An outdoor cable connector is closed on its cable by this nut, turned by hand and finished with a socket wrench on its rear end, with up to 4 N·m. From the housing shoulder where it finally stops, an M16 × 1.5 male thread runs from 0.8 to 9.8 mm; a keyed ring with eight fingers then stands from 11 to 20.5 mm, Ø13.8 at its front and Ø13.0 at 20 mm, with gaps of up to 1.8 mm between the fingers. In its last 5.8 mm of travel the nut must press the finger ends in by about 1.6 mm a side, then not shake loose; a Ø8.8 cable passes through it, 22 mm is the largest diameter allowed, and 2,000,000 are made a year.

Turning has to become an inward push, so the thread is followed by a cone, from Ø14.2 to Ø9.4 over 8.5 mm. That is a slope of 0.28, or 16°, and 5.8 mm of travel gives the 1.6 mm asked for.

Four saw teeth, 0.25 mm high, run along the cone. They ride over the fingers when the nut is tightened and catch in the gaps when it tries to turn back.

The nut is moulded in PA6 V0. A threaded core sleeve unscrews round a still tip that forms the cone and teeth. Ribs and flutes draw along the axis, and the mould parts at the open end.

The plain band is Ø19. Behind it, the wall over the thread's root is only about 0.9 mm, and twelve ribs thicken it and give a grip. Three of them run on to the rear end as lugs for the wrench.

The part in FreeCAD (millimetres):

```python
"""Cap nut."""

import math

import FreeCAD as App
import Part
from FreeCAD import Vector

DRAFT = 1
BLEND = 0.3
THREAD_D = 16
NUT_D = 19
NUT_L = 21
NUT_BAND = 4.1
FLUTE_R, SHOULDER_X, TAIL_R, NUT_TAPER = 9, 14.2, 6.5, math.tan(math.radians(DRAFT))
RIBS, RIB_W, RIB_TIP, LUGS, LUG_TIP, LUG_R = 12, 2.3, 1.4, 3, 1.9, 7.2
NUT_DEPTH, CONE_D, CONE_END, CABLE_HOLE_D = 12, 14.2, 20.5, 9.4
RATCHETS, RATCHET_H, RATCHET_W = 4, 0.25, 0.6
CONE_SLOPE = (CONE_D - CABLE_HOLE_D) / 2 / (CONE_END - NUT_DEPTH)
FINGERS = 8
ORIGIN, AXIS = Vector(0, 0, 0), Vector(1, 0, 0)


def outline(points):
    """A closed face through the points."""
    corners = [Vector(*p) for p in points]
    return Part.Face(Part.makePolygon(corners + corners[:1]))


def turned(profile):
    """A profile revolved about X."""
    return outline(profile).revolve(ORIGIN, AXIS, 360)


def around(shape, count):
    """A circular pattern about X."""
    return [shape.rotated(ORIGIN, AXIS, 360 * i / count) for i in range(count)]


def corner_arc(before, corner, after, radius):
    """Start, middle and end of the arc that rounds a corner."""
    a = (before - corner).normalize()
    b = (after - corner).normalize()
    half = a.getAngle(b) / 2
    reach = radius / math.tan(half)
    middle = corner + (a + b).normalize() * (radius / math.sin(half) - radius)
    return corner + a * reach, middle, corner + b * reach


def nut_body(line, radius):
    """The nut's plain band and that line behind it, blended at the shoulder and revolved."""
    points = [Vector(x, y, 0) for x, y in [(0, 0), (0, NUT_D / 2), *line, (line[-1][0], 0)]]
    edges = []
    last = points[0]
    for before, corner, after in zip(points, points[1:], points[2:] + points[:1]):
        if SHOULDER_X <= corner.x <= SHOULDER_X + 4:
            start, middle, end = corner_arc(before, corner, after, radius)
            edges.append(Part.LineSegment(last, start).toShape())
            edges.append(Part.Arc(start, middle, end).toShape())
            last = end
        else:
            edges.append(Part.LineSegment(last, corner).toShape())
            last = corner
    edges.append(Part.LineSegment(last, points[0]).toShape())
    return Part.Face(Part.Wire(edges)).revolve(ORIGIN, AXIS, 360)


def nut_rib(tail, tip):
    """A tapered rib that runs from the plain band over the shoulder and down the tail."""
    crown = SHOULDER_X + 0.3
    body = nut_body([(crown, NUT_D / 2 - crown * NUT_TAPER), *tail], 2.5)
    y = 1 - TAIL_R
    wedge = outline([(NUT_BAND - 1, y, -RIB_W / 2), (NUT_L, y, -tip / 2),
                     (NUT_L, y, tip / 2), (NUT_BAND - 1, y, RIB_W / 2)]).extrude(Vector(0, -NUT_D, 0))
    rib = body.common(wedge)
    # The long outer edges on both sides
    edges = [e for e in rib.Edges
             if abs(e.CenterOfMass.z) > BLEND and max(v.Y for v in e.Vertexes) < 0.5 - TAIL_R]
    return rib.makeFillet(2 * BLEND, edges)


def nut_thread():
    r = THREAD_D / 2
    return turned([(0, 0), (0, r + 0.2), (0.3, r), (NUT_DEPTH - 0.9, r), (NUT_DEPTH, CONE_D / 2), (NUT_DEPTH, 0)])


def nut_cone():
    """The cone that closes the claw. Its saw teeth ride over the fingers one way, and catch in their gaps the other."""
    r, length = CONE_D / 2, CONE_END - NUT_DEPTH
    tooth = outline([(NUT_DEPTH, r + 0.1, -RATCHET_W), (NUT_DEPTH, r + 0.1, 0.15),
                     (NUT_DEPTH, r - RATCHET_H, 0.15), (NUT_DEPTH, r - RATCHET_H, 0)])
    tooth = tooth.extrude(Vector(1, -CONE_SLOPE, 0) * (length + 1))
    tooth = tooth.cut(Part.makeCylinder(CABLE_HOLE_D / 2 + 0.05, 2 * NUT_L, ORIGIN, AXIS))
    cone = turned([(NUT_DEPTH, 0), (NUT_DEPTH, r), (CONE_END, CABLE_HOLE_D / 2), (CONE_END, 0)])
    for t in around(tooth.rotated(ORIGIN, AXIS, 180 / FINGERS), RATCHETS):
        cone = cone.cut(t)
    return cone


hole = CABLE_HOLE_D / 2
nut = nut_body([(NUT_BAND, NUT_D / 2 - NUT_BAND * NUT_TAPER), (NUT_BAND + 0.3, FLUTE_R), (SHOULDER_X, FLUTE_R - 0.15),
                (SHOULDER_X + 1.6, 7.2), (NUT_L, TAIL_R)], 1.5)
nut = nut.makeFillet(BLEND, [e for e in nut.Edges if len(e.Vertexes) == 1 and e.CenterOfMass.x > NUT_L - 0.01])
# Ribs; three of them run on as lugs for the socket wrench
rib = nut_rib([(SHOULDER_X + 3, 7.55), (NUT_L - 0.6, TAIL_R)], RIB_TIP)
lug = nut_rib([(SHOULDER_X + 3, 7.9), (NUT_L - 0.1, LUG_R)], LUG_TIP)
nut = nut.multiFuse([(rib if i % (RIBS // LUGS) else lug).rotated(ORIGIN, AXIS, 360 * i / RIBS)
                     for i in range(RIBS)]).removeSplitter()
nut = nut.cut(nut_thread()).cut(nut_cone())
nut = nut.cut(turned([(CONE_END, 0), (CONE_END, hole), (NUT_L, hole + 0.2), (NUT_L, 0)]))

result = nut
Part.show(result)
```
